A small air cylinder works in an 80 °C oven, and its 5.96 mm stainless rod needs a bearing where it leaves the cylinder. The bearing presses into a seat in the stainless end wall, 10.00 mm in bore and 4 mm deep from the wall's face. An 8.4 mm gland with the rod's O-ring starts at the bottom of the seat, where a 0.3 mm chamfer opens it to 9.0 mm, and the bearing has to close it. The piston lands on the wall's face, so nothing may stand proud.

The rod enters from the piston side and strokes 3 mm, some 210,000 times a year, with a trace of grease. Its 195 N act endwise, but the load hangs about 1.1 mm off the rod's axis, which adds up to 25 N sideways at the bearing. It must stay off the 6.4 mm hole beyond the seal. We need 1,000 a year.

On 6 x 4 mm of bearing, 25 N sideways is only about 1 MPa, so what counts is a fit that survives the oven. I turn the sleeve from phosphor bronze. It runs well on stainless steel and expands almost as the wall does, so neither the press fit nor the running clearance changes much at 80 °C.

The outside is 10.04 mm, which gives 0.04 mm of grip in the seat. Pressing closes the bore by nearly as much, so I turn it to 6.04 mm and get about 6.00 mm in place. That leaves the rod 0.04 mm of play, far less than the 0.44 mm in the hole beyond.

At 4 mm long the sleeve fills the seat flush, and its inner end is the gland's wall. That end has a 0.3 mm chamfer outside, to start it in the seat. Pressed in, this leaves a 9.4 mm face on the gland's 9.0 mm mouth, and the 0.2 mm of overlap all round closes the gland and stops the sleeve. A 0.5 mm chamfer would leave a 9.0 mm face, with no overlap to close it surely and no shoulder to stop the sleeve. The other end has 0.3 mm inside the bore, where the rod enters.

The model, in CadQuery:

```python
"""Rod sleeve."""

import cadquery as cq

edge = 0.3  # edge break
lead_in = 0.3  # chamfer where one piece enters another; the end face must still overlap the gland's 9.0 mouth
rod_size = 6
sleeve_d, sleeve_l, sleeve_grip = 10, 4, 0.04  # bronze, which grows with the end wall in the oven
sleeve_bore = rod_size + sleeve_grip  # pressing closes it by nearly the grip

sleeve = (
    cq.Workplane("XY")
    .circle((sleeve_d + sleeve_grip) / 2)
    .circle(sleeve_bore / 2)
    .extrude(sleeve_l)
)
sleeve = sleeve.faces(">Z").edges(cq.selectors.RadiusNthSelector(-1)).chamfer(lead_in)
sleeve = sleeve.faces("<Z").edges(cq.selectors.RadiusNthSelector(0)).chamfer(edge)

result = sleeve
```
